Cameras and tools bolt to this turning end of a robot wrist. It needs to:

- offer an ISO 9409-1-50-4-M6 face: four M6 threads on a 50 mm circle, a 6 mm dowel hole, a 31.5 mm recess and 63 mm outside (datum: this face);
- run in two taper roller bearings of 25 mm bore, lying 21 to 36 and 42.5 to 57.5 mm behind the face, with 6.5 mm spacers behind each;
- take a bevel gear 64 to 78 mm behind the face, with a splined bore of module 1 and 22 teeth;
- clamp gear, spacers and bearings as one stack from the rear;
- carry a 40 mm lip seal, 12 to 19 mm behind the face;
- pass 80 N m of torque and 150 N m of bending at peak;
- stand hose water and cleaning agents.

Volume: 500 a year.

Disc, seal track, bearing seat and spline share one axis, so the flange and its shaft are turned in one piece from 42CrMo4. That leaves no joint between disc and bearings to work loose.

The bearing seat is 25.01 mm, for a light press. At that diameter 150 N m of bending makes about 98 MPa. The stack is pulled against a shoulder 21 mm behind the face by an M8 screw in the shaft's end. The shaft stops 0.5 mm short of the gear's end face, so the washer presses on the gear and not on the shaft.

The spline is hobbed over 8 mm and runs out into a neck of 19.4 mm. This is the thinnest section, and 80 N m twists it to about 57 MPa.

The seal track is hardened and ground. The whole piece is then thinly chromed, because water reaches both disc and track, and bare 42CrMo4 would rust. A ramp beside it leads the lip on. The disc is 10 mm thick, which gives the M6 threads their length.

CAD program (FreeCAD, mm):

```python
"""Tool flange."""

import math
import FreeCAD as App
import Part
from FreeCAD import Vector

FLANGE_L = 100
SMALL_PRESS = 0.01
PITCH = {3: 0.5, 4: 0.7, 5: 0.8, 6: 1, 8: 1.25, 10: 1.5, 12: 1.75, 16: 2}
END_SCREWS = {10: (4, 8, 12, 1.6), 15: (6, 12, 18, 1.6), 19: (8, 16, 28, 3), 25: (8, 16, 28, 3)}  # by shaft: thread, length, and its washer
MITRE_HUB = (22, 36)
SPLINE = (1, 22)
SPLINE_PLAY = 0.001
SPLINE_NECK = 19.4
SPACER_L = 6.5
OUTPUT_SEAT = 25 + SMALL_PRESS
X = Vector(1, 0, 0)
Z = Vector(0, 0, 1)


def chamfered(profile):
    """The corners of a half section (r, z), where a third number breaks that corner."""
    corners = []
    for before, (r, z, *c), after in zip(profile[-1:] + profile, profile, profile[1:] + profile[:1]):
        corners += [tuple(u + (v - u) * c[0] / math.dist((r, z), p[:2]) for u, v in zip((r, z), p)) for p in (before, after)] if c else [(r, z)]
    return corners


def turned(profile):
    points = [Vector(r, 0, z) for r, z in chamfered(profile)]
    return Part.Face(Part.makePolygon(points + points[:1])).revolve(Vector(0, 0, 0), Z, 360)


def polar(r, angle):
    return Vector(r * math.cos(math.radians(angle)), r * math.sin(math.radians(angle)), 0)


def flank(module, teeth, backlash):
    """Radius and half angle of an involute tooth of 20 degrees, from root to tip."""
    pitch = module * teeth / 2
    base, root, tip = pitch * math.cos(math.radians(20)), pitch - 1.25 * module, pitch + module

    def involute(r):
        a = math.acos(min(base / r, 1))
        return math.tan(a) - a

    half = (math.pi * module / 2 - backlash) / (2 * pitch) + involute(pitch)
    return [(r, math.degrees(half - involute(r))) for r in (root + (tip - root) * k / 5 for k in range(6))]


def spline(points):
    curve = Part.BSplineCurve()
    curve.interpolate(points)
    return curve.toShape()


def gear_face(module, teeth, thinned):
    edges, step, half = [], 360 / teeth, flank(module, teeth, thinned * module)
    for k in range(teeth):
        rise, fall = ([polar(r, k * step + s * a) for r, a in half] for s in (-1, 1))
        edges += [
            spline(rise),
            Part.LineSegment(rise[-1], fall[-1]).toShape(),
            spline(fall[::-1]),
            Part.LineSegment(fall[0], polar(half[0][0], (k + 1) * step - half[0][1])).toShape(),
        ]
    return Part.Face(Part.Wire(edges))


def end_thread(shaft, z):
    """A blind thread that goes up from z, with its drill's point."""
    m, depth = END_SCREWS[shaft][:2]
    r = round(m - PITCH[m] + 0.01, 1) / 2
    drilled = depth + 2.5 * PITCH[m]
    return turned([(0, z), (m / 2, z), (m / 2, z + depth), (r, z + depth), (r, z + drilled),
                   (0, z + drilled + r * math.tan(math.radians(20)))])


def spline_gaps(z0, z1):
    """What the hob or the shaper takes from a shaft of 24 mm."""
    gear = gear_face(*SPLINE, SPLINE_PLAY).extrude(Z * (z1 - z0))
    return Part.makeCylinder(13, z1 - z0).cut(gear).translated(Z * z0)


OUTPUT_BEARINGS = [MITRE_HUB[1] + SPACER_L, MITRE_HUB[1] + 2 * SPACER_L + 15]  # from the wrist's centre, which lies FLANGE_L behind the face (z = 0); MITRE_HUB is counted from there too
FLANGE_END, FLANGE_SHOULDER, FLANGE_TRACK = MITRE_HUB[0] + 0.5 - FLANGE_L, OUTPUT_BEARINGS[1] + 15 - FLANGE_L, 40
FLANGE_NECK = (SPLINE_NECK, FLANGE_END + 8, FLANGE_END + 18)  # the hob runs out into it
TOOL_FLANGE = [(0, FLANGE_END), (11.95, FLANGE_END, 0.5), (11.95, FLANGE_NECK[1]), (FLANGE_NECK[0] / 2, FLANGE_NECK[1]),
               (FLANGE_NECK[0] / 2, FLANGE_NECK[2]), (11.95, FLANGE_NECK[2]), (OUTPUT_SEAT / 2, FLANGE_NECK[2] + 0.5), (OUTPUT_SEAT / 2, FLANGE_SHOULDER),
               (18.6, FLANGE_SHOULDER), (FLANGE_TRACK / 2, FLANGE_SHOULDER + 2.5), (FLANGE_TRACK / 2, -11), (21, -10),
               (31.5, -10, 0.5), (31.5, 0, 0.5), (15.75, 0, 0.5), (15.75, -6), (0, -6)]

# the seam of the turned faces lies in a gap of the spline, so that it splits no tooth
flange = turned(TOOL_FLANGE).rotated(Vector(0, 0, 0), Z, 180 / SPLINE[1])

threads = [Part.makeCylinder(6 / 2, 10, polar(50 / 2, 45 + 90 * k) - Z * 10) for k in range(4)]
dowel = Part.makeCylinder(6 / 2, 10, X * 25 - Z * 10)
flange = flange.cut(threads + [dowel, end_thread(25, FLANGE_END)])
flange = flange.cut(spline_gaps(FLANGE_END, FLANGE_NECK[1]))

result = flange
Part.show(result)
```
